- The wearing seat by which a 4,200 rpm centrifuge rotor sits on its spindle and is locked down. Torque goes through other parts.
- Datum: the underside of the rotor's hub, on the axis.
- Hub: a 54 mm bore upward from the datum, and four M5 threads 37 mm from the axis.
- Spindle: a 43.95 mm cylinder above the datum. Below it a cone spreads at 35° to the axis, out to 31 mm radius at −12.9.
- Two pawls swing out over this part. Their undersides start at 22.3 mm radius and height 27.1, rise outward at 12° and reach 24.7 mm radius.
- Four magnets, 10 × 3 mm and 2 g each, face a speed sensor below, 37 mm from the axis and midway between the threads.
- A fixed cover lies at −19.
- The loaded rotor weighs about 21 kg and is lifted off by hand.
- Autoclaved at 121 °C. 3,000 a year.

Bore, cone and locking edge decide how true the rotor runs. All three are ground in one holding, after turning and hardening. Hardened 420 stainless resists wear from spindle and pawls, and it bears the autoclave.

The 44 mm bore leaves 0.05 mm on the spindle and guides over 27 mm of height. Below it the 35° cone carries the weight. That is far steeper than the friction angle of about 8.5°, so the rotor does not jam when lifted.

The top edge is coned at 12° to match the pawls. A neck wall of 5 mm makes this ledge reach 26.5 mm radius, beyond the pawls' 24.7 mm.

The flange is 88 mm across and 12 mm thick. It ends 7 mm above the fixed cover. Its screw heads are sunk, and the magnets sit in pockets 3.2 mm deep, just inside the face. The pocket's side takes each magnet's outward pull: 0.002 × 0.037 × 440² = 14 N.

The part in FreeCAD (millimetres):

```python
"""Rotor sleeve. The datum, the underside of the rotor's hub, lies at z = 195 (HUB_FOOT)."""

import math
import FreeCAD as App
import Part
from FreeCAD import Vector

HEAD_D = 44
CONE_Z = 195
CONE_ANGLE = 35
PAWL_Z = 222
PAWL_PLAY = 0.1
RAMP_ANGLE = 12
PIVOT_Z = 225
HUB_H = 60
SLEEVE_D = 54
SLEEVE_FLANGE = 12
FLANGE_D = 88
BOLT_R = 37
HUB_FOOT = PIVOT_Z - HUB_H / 2


def tan(degrees):
    return math.tan(math.radians(degrees))


def turned(points):
    """Revolves (radius, z) points about z."""
    corners = [Vector(r, 0, z) for r, z in points]
    face = Part.Face(Part.makePolygon(corners + corners[:1]))
    return face.revolve(Vector(0, 0, 0), Vector(0, 0, 1), 360)


def rounds(z, places, d, height):
    """Round pins, bosses or holes that stand on a plane."""
    return [Part.makeCylinder(d / 2, height, Vector(x, y, z)) for x, y in places]


def around(radius, start):
    """Four places on a circle, from a start angle."""
    angles = [math.radians(start + 90 * k) for k in range(4)]
    return [(radius * math.cos(a), radius * math.sin(a)) for a in angles]


def ramp_z(r):
    return PAWL_Z + PAWL_PLAY + (r - HEAD_D / 2 - 0.3) * tan(RAMP_ANGLE)


BOLTS = around(BOLT_R, 45)
MAGNETS = around(BOLT_R, 0)
MAGNET_D, MAGNET_H = 10, 3
MAGNET_POCKET = (MAGNET_D + 0.1, MAGNET_H + 0.2)
SLEEVE_FOOT = HUB_FOOT - SLEEVE_FLANGE
SLEEVE_R = SLEEVE_D / 2 - 0.02
SLEEVE_OUT = [(SLEEVE_R - 0.5, ramp_z(SLEEVE_R - 0.5)), (SLEEVE_R, ramp_z(SLEEVE_R) - 0.6), (SLEEVE_R, HUB_FOOT), (FLANGE_D / 2, HUB_FOOT), (FLANGE_D / 2, SLEEVE_FOOT)]
SLEEVE_IN = [(HEAD_D / 2 + SLEEVE_FLANGE * tan(CONE_ANGLE), SLEEVE_FOOT), (HEAD_D / 2, CONE_Z), (HEAD_D / 2, ramp_z(HEAD_D / 2))]

sleeve = turned(SLEEVE_OUT + SLEEVE_IN)
sleeve = sleeve.cut(rounds(SLEEVE_FOOT, BOLTS, 5.5, SLEEVE_FLANGE))
sleeve = sleeve.cut(rounds(SLEEVE_FOOT, BOLTS, 9.5, 5.5))
sleeve = sleeve.cut(rounds(SLEEVE_FOOT, MAGNETS, *MAGNET_POCKET))

result = sleeve
Part.show(result)
```
